This cover closes the rear of a robot tool's housing over a motor and moving cables. 1,000 a year.

Datum: the spindle axis, with z = 0 on the gasket under the cover; mm.

- Housing outline: flat at x = -76.5; arcs R31 about (-45.5, ±8.5), R12.5 about (-22, ±30.5) and R33 about (0, 0); R107 flanks, R27 hollows.
- The housing ends at z = -3. Inside its end a recess, 1.7 in from the skin and 3 deep, must centre the cover.
- Four loose posts, held by screws from below, end in M3 studs, 6 long, that point up from shoulders at z = 54.5, at (-57, ±19) and (-16, ±25).
- To clear: motor Ø40 to z = 39.5 and encoder Ø24 to 48.5, both on the axis; a cable loop from x = -60 to -10 and y = -13 to 0, rising to 69; a circuit board from x = -54 to -18 and y = 31 to 32.6, up to 20.5; a plate across the inside of the housing, its top at z = -5.5.
- IP54, and knocks in handling. No screws may show.

The outline is double-curved and the cover must take knocks, so I mould it in PC-ABS. At 1,000 a year one tool pays, where milling a deep hollow each time would not.

The cover is 77 mm high, which clears the cable loop under a sloping crown. Its sides lean in 3.5 mm over the first 62 mm, about 3°, and the inside leans about 2°. The wall thus thins from 3.7 mm at the foot, where it presses on the gasket, to 2.3 mm at the crown. The edge rolls over at 15 mm radius.

A lip 5 mm long crosses the 3 mm gasket and enters the recess by 2 mm, with 0.15 mm of play a side.

Four bosses hang from the crown down to the studs' shoulders. Each takes an M3 threaded insert, 6 long and made for a 4 mm hole, so the posts pull the cover down from inside. Their bores run on up to the crown, about 20 and 15 mm deep, which takes out the thickest plastic but would not alone keep the visible crown from sinking: at the root the bosses' walls are 2.1 to 2.2 mm, over 90% of the crown's 2.3 mm, where about 60% is the limit. Rings would be likely to show. So the crown is 0.7 mm thinner over each bore and in a groove 2 mm wide round each boss, which leaves 1.6 mm. The largest ball that fits in the plastic at the root is then 2.4 mm across instead of 2.8, hardly more than the crown, but still about 2.7 mm where the edge rolls over. A fine grain on the outside, 0.03 mm deep, hides what sink is left there; the sides' 3° let it out of the tool. The pins that core the bores end on the crown's slope, so they are keyed against turning.

The model, in CadQuery:

```python
"""Rear cap, built from the brief's datum. CAP_Z, TOP_Z and DECK_Z count from the tool's nose; the datum lies at CAP_Z."""

import math
import cadquery as cq

LOBE_R = 33
CORNER, CORNER_R = (-45.5, 8.5), 31
SHOULDER, SHOULDER_R = (-22, 30.5), 12.5
FLANK_R, CREASE_R = 107, 27
CAP_Z = 231.5
TOP_Z = 308.5
REGISTER = 1.7
CAP_TAPER, CROWN_R, CROWN_SLOPE, CROWN_X = 3.5, 15, 5.5, -58
SOFT_SHOULDER, SOFT_SHOULDER_R, SOFT_CREASE_R = (-28, 17.5), 25, 45  # the crease fades toward the crown
CAP_WALL, LIP_INSETS, LIP_L, LIP_DRAFT = 2.3, (REGISTER + 0.15, 3.7), 5, 0.1
CAP_POSTS = [(-57, -19), (-57, 19), (-16, -25), (-16, 25)]
CAP_POST_L = 60
CAP_BOSS_D = 7.6
GROOVE_D, GROOVE_DEPTH = 12.4, 0.7  # in the crown's inner face, round each boss
INSERT_D = 4
DECK_Z = 226


def cones_on_top(points, z, r1, r2, height):
    cones = [cq.Solid.makeCone(r1, r2, height, cq.Vector(x, y, z)) for x, y in points]
    return cq.Workplane(obj=cq.Compound.makeCompound(cones))


def loft(sections):
    return cq.Workplane(obj=cq.Solid.makeLoft(sections))


def bridge(a, ra, b, rb, radius):
    """The centre of the arc that touches two circles: round both, or in the hollow between them if its radius is negative."""
    da, db, span = abs(radius - ra), abs(radius - rb), (b - a).Length
    along, way = (da**2 - db**2 + span**2) / (2 * span), (b - a).normalized()
    return a + way * along + cq.Vector(way.y, -way.x) * math.copysign(math.sqrt(da**2 - along**2), radius)


def outline(inset=0.0, fade=0.0):
    """The housing's section, so far inside its skin. fade: 0 on the shell, 1 at the crown of the rear cap."""
    corner, lobe = cq.Vector(*CORNER), cq.Vector(0, 0)
    shoulder = cq.Vector(*SHOULDER) * (1 - fade) + cq.Vector(*SOFT_SHOULDER) * fade
    shoulder_r = SHOULDER_R * (1 - fade) + SOFT_SHOULDER_R * fade
    crease_r = CREASE_R * (1 - fade) + SOFT_CREASE_R * fade
    arcs = [(corner, CORNER_R), (bridge(corner, CORNER_R, shoulder, shoulder_r, FLANK_R), FLANK_R), (shoulder, shoulder_r),
            (bridge(shoulder, shoulder_r, lobe, LOBE_R, -crease_r), -crease_r), (lobe, LOBE_R)]
    normals = [cq.Vector(-1, 0), *((b - a) * (1 / (ra - rb)) for (a, ra), (b, rb) in zip(arcs, arcs[1:])), cq.Vector(1, 0)]
    rim = [[c + n.normalized() * (r - inset) for n in (m, m + k, k)] for (c, r), m, k in zip(arcs, normals, normals[1:])]
    flip = lambda p: cq.Vector(p.x, -p.y)
    start = rim[0][0]
    shape = cq.Workplane("XY").moveTo(start.x, -start.y).lineTo(start.x, start.y)
    for _, middle, end in rim[:-1]:
        shape = shape.threePointArc(middle, end)
    shape = shape.threePointArc(rim[-1][2], flip(rim[-1][0]))
    for end, middle, _ in rim[-2::-1]:
        shape = shape.threePointArc(flip(middle), flip(end))
    return shape.close().val()


def cap_body(room=False, deeper=0.0):
    """The rear cap as a solid, or the room in it, cut so much deeper into the crown: tapered walls that roll over into a sloping crown."""
    first, wall = (LIP_INSETS[1], CAP_WALL - deeper) if room else (0, 0)
    side = TOP_Z - CAP_Z - CROWN_R
    rows = [(side * k / 10, first + (CAP_TAPER + wall - first) * k / 10) for k in range(11)]
    for angle in map(math.radians, (20, 38, 54, 68, 80, 90)):
        rows.append((side + (CROWN_R - wall) * math.sin(angle), CAP_TAPER + 0.6 * math.sin(angle) + CROWN_R - (CROWN_R - wall) * math.cos(angle)))
    sections = []
    for z, inset in rows:
        fade = min(z / (side + CROWN_R - wall), 1)
        tilt = cq.Location((CROWN_X, 0, z), (0, CROWN_SLOPE * fade, 0)) * cq.Location((-CROWN_X, 0, 0))
        sections.append(outline(inset, fade).moved(tilt))
    return loft(sections)


def cap_lip():
    outer, inner = LIP_INSETS
    down = cq.Location((0, 0, -LIP_L))
    lip = loft([outline(outer), outline(outer + LIP_DRAFT).moved(down)])
    return lip.cut(loft([outline(inner), outline(inner - LIP_DRAFT).moved(down)]))


def cap_grooves():
    """They thin the crown round the bosses and over their bores, so that it sinks less."""
    foot = DECK_Z + CAP_POST_L - CAP_Z
    grooves = cones_on_top(CAP_POSTS, foot, GROOVE_D / 2, GROOVE_D / 2 - 0.3, 25)
    return grooves.intersect(cap_body(room=True, deeper=GROOVE_DEPTH))


def cap_bosses():
    """Cored bosses under the crown for the threaded inserts; each ends inside the crown's wall."""
    foot = DECK_Z + CAP_POST_L - CAP_Z
    return (
        cones_on_top(CAP_POSTS, foot, CAP_BOSS_D / 2, CAP_BOSS_D / 2 + 0.3, 25)
        .intersect(cap_body().translate((0, 0, -CAP_WALL / 2)))
        # the thinned crown closes the bores
        .cut(cones_on_top(CAP_POSTS, foot, INSERT_D / 2, INSERT_D / 2 - 0.2, 25))
    )


result = (
    cap_body()
    .cut(cap_body(room=True))
    .cut(cap_grooves())
    .union(cap_lip())
    .union(cap_bosses())
)
```
